Battery and motor controller of an electric wheelchair sit on this part, low between two chassis cross-members. Distances run forward from the rear member's middle.

- Members: 30 mm wide, middles at 0 and 225 mm. Each has two M5 threads in its top, 120 mm each side of the centreline, with heads 1 mm proud.
- Battery: 3.1 kg, 74 long, 300 wide and 110 high, middle at 59 mm. Its ends have upright grooves 41 mm wide, with floors 284 mm apart and an M6 thread 62 mm above the base. It must come out by hand.
- Controller: a welded sheet box, 98 x 250 mm, middle at 153 mm, with three circuit boards on 12 M3 posts.
- Both stand 42 mm below the members' tops.
- Rain gets in; 500 a year.

I hang a folded pan between the members, laser-cut from 2 mm 5052-H32, which folds tightly and welds to the controller's box. Its floor is 276 mm wide. The end walls rise 1 mm clear of each member and turn out into 30 mm lips, which rest on the heads of the threads and take four M5 screws. The lips carry the weight, so the screws only hold the tray down.

A 40 mm tab at each side stands up in the battery's groove and locates it both ways. One thumb screw through each tab holds it, so no tool is needed. The tabs' inner faces are 285 mm apart. At 284 mm, the same as the groove floors, there would be no play, and paint or a fold slightly under size could jam the battery. The extra millimetre leaves 0.5 mm at each end for the thumb screws to draw in.

Three windows of 54 x 80 mm drain the floor under the battery, which rests on the metal left round them. Under the controller, twelve 5.4 mm holes take clinched standoffs; these are closed at the bottom, so water stays out of the box.

CAD program (FreeCAD, mm):

```python
"""Tray. Slung between two cross members; its tabs hold the battery.

The origin is on the ground, 60 mm ahead of the rear member's middle and 208 mm below the members' tops; x runs forward and z up.
"""

import math
import FreeCAD as App
import Part
from FreeCAD import Vector

RAIL_H = 40
RAIL_W = 30
CLEAR = {3: 3.4, 4: 4.5, 5: 5.5, 6: 6.6, 8: 8.4}  # clearance holes
RIVET_HEAD = 1
CLINCH_D = 5.4
RAIL_Z = 188
RAIL_TOP = RAIL_Z + RAIL_H / 2
CROSS_X = (-60, 165, 590)
TRAY_T, TRAY_Y, TRAY_Z = 2, 138, 166
TRAY_SCREW_Y = 120
BATTERY_X = -1
BATTERY_SCREW_Z = 228
TAB_Y, TAB_W, TAB_TOP = 142, 40, 240  # the tray's tabs lie in guide grooves in the battery's ends
TAB_PLAY = 0.5  # between each tab and its groove's floor, for paint and folding; the thumb screws draw it in
HOOD_X = 93
DRIVER_PITCH = 79
DRIVER_HOLES = (78, 68)
SIDES = (1, -1)


def outline(*corners):
    """A face from corners (x, y) or (x, y, radius)."""
    points = [Vector(c[0], c[1], 0) for c in corners]
    radii = [c[2] if len(c) > 2 else 0 for c in corners]
    stops = []
    for k, (corner, radius) in enumerate(zip(points, radii)):
        if not radius:
            stops.append((corner, None, corner))
            continue
        back = (points[k - 1] - corner).normalize()
        on = (points[(k + 1) % len(points)] - corner).normalize()
        half = back.getAngle(on) / 2
        reach = radius / math.tan(half)
        middle = corner + (back + on).normalize() * (radius / math.sin(half) - radius)
        stops.append((corner + back * reach, middle, corner + on * reach))
    edges = []
    for (start, middle, end), after in zip(stops, stops[1:] + stops[:1]):
        if middle is not None:
            edges.append(Part.Arc(start, middle, end).toShape())
        edges.append(Part.LineSegment(end, after[0]).toShape())
    return Part.Face(Part.Wire(edges))


def bent_strip(points, thickness, radius):
    """Edge view of a bent sheet. One face runs through the points, and the metal lies to its left."""
    ways = [(Vector(*b, 0) - Vector(*a, 0)).normalize() for a, b in zip(points, points[1:])]
    near, far = [], []
    for point, before, after in zip(points, ways[:1] + ways, ways + ways[-1:]):
        turn = before.cross(after).z
        across = Vector(-before.y - after.y, before.x + after.x, 0) * (thickness / (1 + before.dot(after)))
        radii = (0, 0) if abs(turn) < 1e-6 else (radius + thickness, radius) if turn > 0 else (radius, radius + thickness)
        near.append((*point, radii[0]))
        far.append((point[0] + across.x, point[1] + across.y, radii[1]))
    return outline(*near, *far[::-1])


def drill(diameter, depth, points, way=(0, 0, -1)):
    """Cutters for holes from the points along way."""
    return [Part.makeCylinder(diameter / 2, depth, Vector(*point), Vector(*way)) for point in points]


DRIVER_POSTS = [(HOOD_X + i * DRIVER_HOLES[0] / 2, k * DRIVER_PITCH + j * DRIVER_HOLES[1] / 2) for k in (-1, 0, 1) for i in (-1, 1) for j in (-1, 1)]
TRAY_RIM = RAIL_TOP + RIVET_HEAD

rear, front, floor = CROSS_X[0] + RAIL_W / 2 + 1, CROSS_X[1] - RAIL_W / 2 - 1, TRAY_Z - TRAY_T
tab_y = TAB_Y + TAB_PLAY + TRAY_T

profile = bent_strip([(rear - RAIL_W, TRAY_RIM), (rear, TRAY_RIM), (rear, floor), (front, floor), (front, TRAY_RIM), (front + RAIL_W, TRAY_RIM)], TRAY_T, 2)
profile.Placement = App.Placement(Vector(0, TRAY_Y, 0), App.Rotation(Vector(1, 0, 0), 90))
tray = profile.extrude(Vector(0, -2 * TRAY_Y, 0))

profile = bent_strip([(-tab_y, TAB_TOP), (-tab_y, floor), (tab_y, floor), (tab_y, TAB_TOP)], TRAY_T, 2)
profile.Placement = App.Placement(Vector(BATTERY_X - TAB_W / 2, 0, 0), App.Rotation(Vector(1, 1, 1), 120))
tray = tray.fuse(profile.extrude(Vector(TAB_W, 0, 0))).removeSplitter()

cutters = drill(CLEAR[5], 3, [(x, side * TRAY_SCREW_Y, TRAY_RIM + TRAY_T) for x in CROSS_X[:2] for side in SIDES])
cutters += drill(CLEAR[6], 2 * tab_y, [(BATTERY_X, -tab_y, BATTERY_SCREW_Z)], (0, 1, 0))
cutters += drill(CLINCH_D, 3, [(*p, TRAY_Z) for p in DRIVER_POSTS])

# water drains from under the battery
drain = outline((-27, -40, 8), (27, -40, 8), (27, 40, 8), (-27, 40, 8)).extrude(Vector(0, 0, TRAY_T))
cutters += [drain.translated(Vector(BATTERY_X, y, floor)) for y in (-92, 0, 92)]

result = tray.cut(cutters)
Part.show(result)
```
